- What it does: joins a plastic gear wheel below to a plastic rotor hub above, through two bearings in a toy quadcopter's arm.
- Datum: the face on which the wheel rests, height 0. When the rotor lifts, the shaft draws the wheel up against the lower bearing.
- Wheel: bore 1.56 mm, from 0 to 3.2; a recess 2.6 mm across and 0.6 deep below it.
- Bearings: bronze, bore 1.50 mm, from 3.3 to 5.8 and from 13.6 to 16.1.
- Hub: blind bore 1.18 mm, from 16.2 to 20.3. It must never bottom on the shaft, since its height is set by a feeler.
- Assembly: the wheel is pressed on over the upper end, the shaft goes up through the bearings, and the hub is pressed on last. No bore may be scraped on the way.
- Load: 5.5 mN·m, 0.44 N of lift, 7,400 rpm.
- 1.2 million a year.

Everything goes on over the upper end, so the shaft steps down toward it: 1.6 mm for the wheel, 1.47 for the bearings and 1.2 for the hub. Each piece passes the smaller steps freely and grips only on its own.

Both plastic seats are knurled to carry the torque. The hub's knurl stands about 1.35 mm over its crests, so it passes the 1.5 mm bearings untouched. The journal between them is ground, with 0.03 mm of clearance.

A head 2.4 mm across and 0.5 thick carries the lift into the wheel, so that path does not depend on a press fit. The shaft ends at 19.8, which leaves 0.5 mm before the hub's blind end.

At 1.2 million a year I reduce and head it from 1.6 mm stainless 304 wire, on a header with several dies. One blow is not enough: the hub's seat has 44% less section than the wire, and an open die takes off only about 25 to 30% before the wire swells instead of passing through. So the shank is reduced in three steps, and the head is struck last. Turning would cut away most of a 2.4 mm bar to leave the same head.

CAD program (CadQuery, mm):

```python
"""Rotor shaft. Stepped down toward its tip, so that nothing is forced over the journal; both seats are knurled."""

import cadquery as cq

THIN = 0.9  # the hub's plastic above its blind bore
SHAFT_D, SHAFT_Z, SHAFT_HEAD = 1.47, 2.0, (2.4, 0.5)
GEAR_SEAT, HUB_SEAT = (1.6, 3.0), (1.2, 3.6)  # across and long; the hub's knurl, 1.35 over its crests, passes gear and bushes untouched
HUB_Z = 19.8
HUB_H = 3.4
TIP_ROOM = 0.5  # over the shaft's tip, so that it never bottoms in the hub
SHAFT_L = HUB_Z + HUB_H - THIN - TIP_ROOM - SHAFT_Z


def shaft_profile(stock=0.0):
    """Radius and height: head, gear seat, journal (with its stock for grinding), hub seat."""
    (head, height), (gear, gear_l), (hub, hub_l), r = SHAFT_HEAD, GEAR_SEAT, HUB_SEAT, SHAFT_D / 2 + stock
    return [(0, -height), (head / 2 - 0.15, -height), (head / 2, 0.15 - height), (head / 2, 0), (gear / 2, 0), (gear / 2, gear_l), (r, gear_l + 0.2),
            (r, SHAFT_L - hub_l - 0.3), (hub / 2, SHAFT_L - hub_l), (hub / 2, SHAFT_L - 0.15), (hub / 2 - 0.15, SHAFT_L), (0, SHAFT_L)]


shaft = cq.Workplane("XZ").polyline(shaft_profile()).close().revolve(360, (0, 0, 0), (0, 1, 0))

result = shaft
```
